A four-wheeled toy car needs two identical axles, 200,000 a year. Measured from the axle's middle, each turns in 2.15 mm holes in steel sheets at 19.3 mm to either side. A plastic wheel is pushed onto each end by hand. Its hub begins 23.7 mm out and has a blind bore 7.8 mm deep, 2.1 mm wide, with ribs that narrow it to 1.9 mm. The axle must stop both wheels on their bore floors, since that sets the end play. On one of the two, a gear with the same bore is pushed on as well, and the whole axle sits 1.5 mm to one side. A hand on the car puts 15.7 N on a wheel, up to 11.1 mm outside the nearer hole.

Two hub faces at 23.7 mm and two bores of 7.8 mm give a length of 63 mm. A diameter of 2 mm runs freely in the holes and still bites the 1.9 mm ribs.

Nothing on the axle needs a shoulder, flat or groove, because the wheels find their own stop at its ends. Plain drawn wire therefore does the job, cut to length and pointed on a header, then nickel plated against rust.

Bending at the hole is 15.7 N × 11.1 mm = 174 N mm. On a section modulus of 0.785 mm³ that is 222 MPa, which drawn C45 carries with a wide margin.

Both ends have a 0.3 mm chamfer. It guides the wire through the sheet holes and into the hubs, and keeps a sharp edge from shaving the ribs. With both ends alike, a child can't fit it the wrong way round.

The part in CadQuery (millimetres):

```python
"""Axle."""

import cadquery as cq

SHAFT_D = 2  # toy standard "2A", plain drawn wire
LEAD_IN = 0.3
AXLE_L = 63

result = (
    cq.Workplane("XY")
    .circle(SHAFT_D / 2)
    .extrude(AXLE_L / 2, both=True)
    .faces("<Z or >Z")
    .edges()
    .chamfer(LEAD_IN)
)
```
